The drone's electronics need a floor under the nose cover. Datum: the middle of the cover's rear edge, X forward.

- Cover, wall 2.2 mm: outside half widths 150 at X 0, 176 at 22, 170 at 73, 131 at 74, 121 at 81, 68 at 134, 52 at 154; plus round towers, 61 mm across, at (40, ±167). These sizes are at its foot, 9 mm below the floor's underside; from there the walls lean inward by 1.5° and the towers by 1.1°. A rubber lip on the floor's edge seals it. The cover's posts take M3 screws from below at (12, ±126) and (87, ±95).
- Frame corners, under the floor: M4 threads at (27, ±159) and (64, ±150).
- Crossbeam, X 45 to 75: its top is 10 mm lower.
- Circuit board: four standoffs, 4.2 mm, at (15, ±53) and (59, ±53).
- A power module at (63, 88) sheds 8 W downward.
- Leads come up near (27, ±102) and (137, 0).

The flight controller's motion sensor sits on it, and the blades shake the frame at up to 113 Hz. 2,000 a year.

Vibration decides this part. Held only at the outer corners, a thin plate more than 300 mm wide could sag and ring near the blades' 113 Hz, right under the motion sensor. I add four M4 screws down to rivet nuts in the crossbeam, at X 65, Y ±22 and ±58, over 9 mm spacers that fill the gap together with the nuts' 1 mm heads. With them I estimate about 190 Hz, still to be tested.

The plate is 2 mm 5052 aluminium. It spreads the power module's 8 W, which a plastic floor would hold in. It is flat, so laser cutting makes it without a tool, and anodising protects it.

Its edge follows the cover and its towers 3.1 mm inside their outline. As the cover's wall leans inward, that leaves about 0.6 mm for the seal to bridge. Leads pass through two 34 mm holes and one of 14 mm, each closed by a rubber bung. A 4 mm hole under a membrane lets the bay breathe, so cooling air doesn't suck water past the seals.

The model, in build123d:

```python
"""Deck. X counts from the middle of the drone, 218 mm behind the cover's rear edge; Z 0 is the deck's underside."""

import math
from build123d import *

LEVEL = {1: 552, -1: 476}  # front and rear arms: folded, one lies over the other
LEG_RAKE, LEG_SPLAY = 16.5, 10
RAKE, SPLAY = math.tan(math.radians(LEG_RAKE)), math.tan(math.radians(LEG_SPLAY))
LEG_TOP = {1: (268, 173), -1: (267, 173 + (LEVEL[1] - LEVEL[-1]) * SPLAY)}
LEG_HEADING = math.degrees(math.atan2(SPLAY, RAKE))
SOCKET_BOLT_R = 27
DECK = 2
NOSE_WALL = 2.2
NOSE = [(218, 150, 12), (240, 176, 12), (291, 170, 14), (292, 131, 8), (299, 121, 8), (352, 68, 6), (372, 52, 8)]
TOWER = (258, 167)
TOWER_D = 60
NOSE_BOLTS = [(x, s * y) for x, y in ((230, 126), (305, 95)) for s in (-1, 1)]
DECK_PROPS = [(283, s * y) for y in (22, 58) for s in (-1, 1)]
DECK_GAP = 0.9
HUB_BOLTS_XY = [(x, y) for x in (233, 277) for y in (-53, 53)]
DECK_PORT, DECK_PORT_D, NOSE_PORT, NOSE_PORT_D, DECK_VENT = (245, 102), 34, 355, 14, (330, 56)
CUT = Mode.SUBTRACT


def tan(degrees):
    return math.tan(math.radians(degrees))


def polar(r, degrees):
    return r * math.cos(math.radians(degrees)), r * math.sin(math.radians(degrees))


def both_sides(half):
    """An outline that is symmetric about the x axis, from its upper half."""
    return [*half, *((p[0], -p[1], *p[2:]) for p in reversed(half) if p[1])]


def outline(points, inset=0):
    """A face through corners (x, y) or (x, y, radius), drawn in by inset."""
    if sum(a[0] * b[1] - b[0] * a[1] for a, b in zip(points, [*points[1:], points[0]])) < 0:
        points = points[::-1]
    corners, edges, ends = [Vector(p[0], p[1]) for p in points], [], []
    for k, corner in enumerate(corners):
        come, go = (corner - corners[k - 1]).normalized(), (corners[(k + 1) % len(corners)] - corner).normalized()
        turn = math.atan2(come.cross(go).Z, come.dot(go))
        corner += Vector(0, 0, 1).cross(come + go).normalized() * (inset / math.cos(turn / 2))
        r = points[k][2] if len(points[k]) > 2 else 0
        r = r and max(r - math.copysign(1, turn) * inset, 0.8)
        reach = r * abs(math.tan(turn / 2))
        ends.append((corner - come * reach, corner + go * reach, come))
    for (_, last, _), (first, second, way) in zip([ends[-1], *ends], ends):
        if (first - last).length > 1e-5:
            edges.append(Edge.make_line(last, first))
        if (second - first).length > 1e-5:
            edges.append(Edge.make_tangent_arc(first, way, second))
    return Face(Wire(edges))


def prism(points, start, end, draft=0, on=Plane.XY, inset=0):
    """An outline extruded from start to end along a plane's normal; draft narrows it toward the end."""
    way = 1 if end > start else -1
    face, run = outline([(p[0], way * p[1], *p[2:]) for p in points], inset), Vector(0, 0, abs(end - start))
    solid = Solid.extrude_taper(face, run, draft) if draft else Solid.extrude(face, run)
    return on.location * Pos(0, 0, start) * Rot(90 - 90 * way, 0, 0) * solid


def cone(x, y, d, start, end, draft=0, on=Plane.XY):
    base = Plane(on.from_local_coords((x, y, start)), x_dir=on.x_dir, z_dir=on.z_dir * (end - start))
    height = abs(end - start)
    return Solid.make_cone(d / 2, d / 2 - height * tan(draft), height, base) if draft else Solid.make_cylinder(d / 2, height, base)


def revolved(profile, on=Plane.XY):
    """A profile of (radius, height) revolved about a plane's normal."""
    return on.location * Solid.revolve(Plane.XZ.location * outline(profile), 360, Axis.Z)


def bosses(places, d, start, end, draft=0, on=Plane.XY, mode=Mode.ADD):
    add([cone(x, y, d, start, end, draft, on) for x, y in places], mode=mode)


def socket_bolts(end):
    x, y = LEG_TOP[end]
    return [(x + dx, y + dy) for dx, dy in (polar(SOCKET_BOLT_R, LEG_HEADING + a) for a in (90, 180, 270))]


NOSE_PLAN = both_sides(NOSE)
TOWERS = [(TOWER[0], s * TOWER[1]) for s in (1, -1)]
DECK_BOLTS = [(x, s * y) for x, y in socket_bolts(1)[1:] for s in (1, -1)]
TOWER_FOOT = TOWER_D / 2 + 0.6  # a tower widens toward its foot


def bay(start, end, first, last=None):
    """The nose's plan with its towers, drawn in by first at the start and by last at the end."""
    last = last or first
    slab = Solid.make_loft([Pos(0, 0, z) * outline(NOSE_PLAN, inset).outer_wire() for z, inset in ((start, first), (end, last))], True) if last != first else prism(NOSE_PLAN, start, end, inset=first)
    return slab.fuse(*(revolved([(0, start), (TOWER_FOOT - first, start), (TOWER_FOOT - last, end), (0, end)], Plane((x, y, 0))) for x, y in TOWERS))


with BuildPart() as deck:
    add(bay(0, DECK, NOSE_WALL + DECK_GAP))
    bosses(DECK_BOLTS + DECK_PROPS, 4.5, 0, DECK, mode=CUT)
    bosses(NOSE_BOLTS, 3.4, 0, DECK, mode=CUT)
    bosses(HUB_BOLTS_XY, 4.2, 0, DECK, mode=CUT)
    bosses([(DECK_PORT[0], s * DECK_PORT[1]) for s in (1, -1)], DECK_PORT_D, 0, DECK, mode=CUT)
    bosses([(NOSE_PORT, 0)], NOSE_PORT_D, 0, DECK, mode=CUT)
    bosses([DECK_VENT], 4, 0, DECK, mode=CUT)

result = deck.part
```
